Please design the moving piece of a steam pressure regulator for a bench autoclave. A spring holds it on a sharp-edged 5 mm seat, and steam lifts it at 1.4 to 2.7 bar, depending on the setting.

Heights from the seat's edge:

- The stainless body opens to an 8 mm bore within 1 mm of the seat, and the bore runs up to 35.5 mm. Two 3 mm outlets are centred at 3 mm; steam must reach them all round.
- The spring is 7 mm outside, of 0.7 mm wire, with a rate of 1.4 N/mm and a free length of 14 mm. Its upper end bears on an adjuster at 42 mm for the low setting, 1.8 mm lower for the high one. The low setting needs 2.8 N.
- The adjuster is also to limit the lift, before the spring is crushed below 8.5 mm.

Wet steam reaches 140 °C. The adjuster is set on a test rig. We make 2,000 of these a year.

The spring must be 2.8 / 1.4 = 2 mm shorter than free, so 12 mm long at the low setting. That puts its shoulder 30 mm above the seat.

The piece is turned from 316L for the wet steam, and passivated. A 90° cone closes on the seat's edge and centres itself there.

Above the cone the stem is 6.4 mm thick. In the 8 mm bore that leaves 18 mm² round it, so steam reaches both outlets. The guide follows at 7.8 mm diameter, with 0.2 mm of play. It is 19.8 mm long, about two and a half diameters, which limits tilting.

A 5 mm spigot, 8.5 mm long, stands inside the spring's 5.6 mm bore and keeps it central. Its end meets the adjuster when the spring is 8.5 mm long. Lift is therefore 3.5 mm at the low setting and 1.7 mm at the high one.

The plunger weighs about 12 g, which adds 0.06 bar; setting on the rig takes that up.

CAD program (build123d, mm):

```python
"""Plunger. Heights here count from 4.5 mm below the seat's edge, so the edge lies at SEAT_Z."""

from build123d import *

SEAT_D = 5
SEAT_Z = 4.5
CAP_CEILING = 46.5
PLUNGER_Z, PLUNGER_LIFT = 34.5, 3.5
PLUNGER = [(SEAT_D - 3, SEAT_Z - 1.5), (6.4, SEAT_Z + 0.7), (6.4, 14), (7.8, 14.7), (7.8, PLUNGER_Z), (5, PLUNGER_Z), (5, CAP_CEILING - PLUNGER_LIFT - 0.5), (4, CAP_CEILING - PLUNGER_LIFT)]
profile = PLUNGER

with BuildPart() as p:
    with BuildSketch(Plane.XZ):
        Polygon((0, profile[0][1]), *[(d / 2, z) for i, (d, z) in enumerate(profile) if d and (d, z) != profile[i - 1]], (0, profile[-1][1]), align=None)
    revolve(axis=Axis.Z)

result = p.part
```
